Inside a welding robot's forearm the torch cable shares its space with thin motor leads, and needs a passage of its own so that it can't chafe them. At the rear, the passage sits in a 30.3 mm bore in an aluminium shaft and butts on a shoulder, which is the datum; this bore reaches 84 mm forward. At the front it is held in a rubber grommet with a 29.6 mm bore, between 331 mm and a membrane at 342.8 mm. Shaft and grommet don't move against each other. The cable is 20 mm thick, has a 24 mm end fitting that must be drawn through, twists by up to 190° each way and presses sideways with up to 20 N. The yearly need is 500.

Cable rubbing on the inside and leads lying on the outside both call for a smooth, slippery plastic that doesn't conduct. Acetal hollow bar from stock has a thicker wall and is oversize outside, so the tube is extruded to order, 30 ± 0.15 mm outside and about 170 m a year. Each part is then one saw cut, with its ends chamfered.

Both seats ask for 30 mm outside: 0.3 mm of play in the shaft, and 0.4 mm of squeeze in the grommet, which holds the tube without a fastener. A 26 mm bore leaves 1 mm all round the end fitting and 3 mm round the cable.

The 2 mm wall that remains is ample. Over the free span of 331 − 84 = 247 mm, 20 N in the middle gives 20 × 247 / 4 = 1,235 Nmm, and with a section modulus of 1,155 mm³ that is about 1 MPa.

I cut it to 341 mm. It then rests on the shoulder, reaches 10 mm into the grommet and stops 1.8 mm short of the membrane.

Square saw-cut ends would have sharp edges, on which the twisting cable and its end fitting would scrape. Each end therefore has a 0.5 mm chamfer, inside and outside. That leaves 1 mm of the wall's 2 mm to rest on the shoulder, and narrows the front end to 29 mm outside, so that it starts easily in the grommet's 29.6 mm bore.

CAD program (CadQuery, mm):

```python
"""Guide tube, along z: its front end, in the grommet, is at 0, and its rear end, on the shaft's shoulder, at 341."""

import cadquery as cq

FORK_ROOT = -470
TUBE_D, TUBE_BORE, TUBE_X = 30, 26, (FORK_ROOT + 1, -128)  # outside, bore, and where its front and rear ends lie along the forearm
LEAD_IN = 0.5  # chamfer on both ends, inside and outside, so that the cable and its end fitting don't scrape


def make_guide_tube():
    return (
        cq.Workplane("XY")
        .circle(TUBE_D / 2)
        .circle(TUBE_BORE / 2)
        .extrude(TUBE_X[1] - TUBE_X[0])
        .edges("%CIRCLE")
        .chamfer(LEAD_IN)
    )


result = make_guide_tube()
```
